A lifting screw, 20 mm across, stands in two 15 × 35 × 11 mm ball bearings whose upper face is flush with an aluminium deck. The bearings' inner rings turn with the screw and are 25 mm across; their outer rings must be held down against 2 kN. Four M5 threads in the deck lie 10 mm to the front and rear of the screw's axis and 29 mm to each side. At the lowest position the lifting nut stops 18 mm above the deck, on a rubber ring of 38 × 22 × 10 mm that this part carries. A wall rises from the deck 33 mm behind the axis. The place is dry and greased. Make 200 a year.

The part must press on one ring of the bearing and stay off the other. Its underside has a recess 30 mm wide and 2 mm deep, and outside a 34 mm circle it is turned back by 0.5 mm, so only a band 2 mm wide touches the bearing, on its outer ring. A flat underside wouldn't press there: it would lie on the deck in the same plane, and each bearing may be up to 0.12 mm narrower than 11 mm but never wider, so the outer rings could have 0.24 mm of play. Turned back, the underside stays at least 0.26 mm off the deck before the screws bend it, and the screws, tightened to 3 N m, press the part on the outer ring alone. Above the recess the bore narrows to 22 mm. This clears the screw by 1 mm and gives the rubber ring a full flat seat.

Nut and rubber leave 8 mm of height, and I use all of it. C45 disc of that thickness carries the load. 2 kN is only 500 N on each M5 screw, but tightening pulls each with about 3 kN. The two screws on either side act some 15 mm outside the band that presses, and bend the disc with 6 kN × 15 mm = 90 N m. Across its middle, 47 mm of metal about 7.5 mm thick, that is about 200 N/mm², and C45 yields above 300. The disc gives by less than 0.1 mm, so it stays off the deck. It is turned to 74 mm across, which leaves more than 3 mm of metal outside the 5.5 mm screw holes.

The wall behind would foul a full disc, so one side is milled flat 32 mm from the axis and clears the wall by 1 mm.

The model, in FreeCAD:

```python
"""Bearing retainer."""

import FreeCAD as App
import Part
from FreeCAD import Vector

UP = Vector(0, 0, 1)
BOTH = (1, -1)
CLEAR = {3: 3.4, 4: 4.5, 5: 5.5, 6: 6.6, 8: 9, 10: 11, 16: 18}  # ISO 273, medium, except M16, which has 17.5 there
LEAD_IN = 0.5


def mirrored(*points):
    return [(a, s * b) for a, b in points for s in (BOTH if b else (1,))]


BEARING_SHOULDER = 30
RETAINER_D, RETAINER_T, RETAINER_FLAT, RETAINER_SCREWS = 74, 8, 32, mirrored((-10, 29), (10, 29))
RETAINER_LAND = (34, 0.5)  # presses on the bearing's outer ring; outside it the underside is turned back, clear of the deck
BUMPER = (38, 22, 10)

# Radius and height of each corner
RETAINER_PROFILE = [
    (BEARING_SHOULDER / 2, 0),
    (RETAINER_LAND[0] / 2, 0),
    (RETAINER_LAND[0] / 2, RETAINER_LAND[1]),
    (RETAINER_D / 2 - LEAD_IN, RETAINER_LAND[1]),
    (RETAINER_D / 2, RETAINER_LAND[1] + LEAD_IN),
    (RETAINER_D / 2, RETAINER_T - LEAD_IN),
    (RETAINER_D / 2 - LEAD_IN, RETAINER_T),
    (BUMPER[1] / 2, RETAINER_T),
    (BUMPER[1] / 2, 2),
    (BEARING_SHOULDER / 2, 2),
]

points = [Vector(r, 0, z) for r, z in RETAINER_PROFILE]
profile = Part.Face(Part.makePolygon(points + points[:1]))
retainer = profile.revolve(Vector(0, 0, 0), UP, 360)

flat = Part.makeBox(
    RETAINER_D, 2 * RETAINER_D, 2 * RETAINER_T,
    Vector(-RETAINER_FLAT - RETAINER_D, -RETAINER_D, -RETAINER_T / 2),
)
holes = [Part.makeCylinder(CLEAR[5] / 2, RETAINER_T + 2, Vector(x, y, -1), UP) for x, y in RETAINER_SCREWS]
retainer = retainer.cut([flat] + holes)

result = retainer
Part.show(result)
```
